Each lifting cylinder at the root of a boom, two to each of the two drilling booms and two to the service basket's, ends in a fork, which turns on a cross link. The pin between them is yours.

- Fork: two cheeks 19 mm thick, 101 mm apart and 139.1 mm over their outer faces, bored 60 mm. Each outer face has a tapped M10 hole 43 mm from the bore's axis.
- Cross link: two greased bronze bushes of 60 mm bore, each seated over 39 mm, centred 25.5 mm either side of the middle.
- The pin stays still in the fork; the link swings slowly on it.
- Peak force 445 kN, at the relief valve's setting.
- It must go in and out from one side, and nothing may stand out beyond the far cheek.

Six per rig, 360 a year, in water and grit.

Bending governs this pin. Each half of the force acts 60 − 25.5 = 34.5 mm from its support: 222.5 kN × 34.5 mm = 7.7 kNm. On a 59.9 mm shank that gives 364 MPa, and 79 MPa in shear. The flange calls for bar of over 109 mm, and quenched and tempered 42CrMo4 yields at about 550 MPa in that size, 1.5 times the bending stress; mild steel would bend.

It is turned from bar, then induction-hardened and ground where the bronze runs, and plated against rust. The shank is 0.1 mm under the bore, so it pushes in by hand, led by a 2 mm chamfer. A small relief under the flange gives the grinding wheel room.

The flange, 109 mm across and 10 mm thick, stops the pin against the near cheek. One M10 bolt through it stops both turning and creeping out. The shank is 139 mm long and ends flush with the far cheek.

The part in OpenSCAD (millimetres):

```openscad
// Root fork pin.

$fn = 180;

ROOT_PIN = 60;
PIN_PLAY = 0.1;
PIN_FLANGE = 10;
KEEPER_CLEAR = 11;  // clearance hole for M10
length = 139;

keeper_reach = ROOT_PIN / 2 + 13;
shank = ROOT_PIN - PIN_PLAY;
flange = ROOT_PIN + 49;

// A round piece about z, from points (diameter, z).
module turned(profile) {
    rotate_extrude()
        polygon([for (p = profile) [p[0] / 2, p[1]]]);
}

module flanged_pin() {
    difference() {
        turned([
            [0, -length],
            [shank - 4, -length],
            [shank, 2 - length],
            [shank, -3],
            [shank - 1, -3],
            [shank - 1, 0],
            [flange, 0],
            [flange, PIN_FLANGE - 1],
            [flange - 2, PIN_FLANGE],
            [0, PIN_FLANGE]
        ]);

        // The bolt through the pin's flange.
        translate([-keeper_reach, 0, -1])
            cylinder(d = KEEPER_CLEAR, h = PIN_FLANGE + 2);
    }
}

flanged_pin();
```
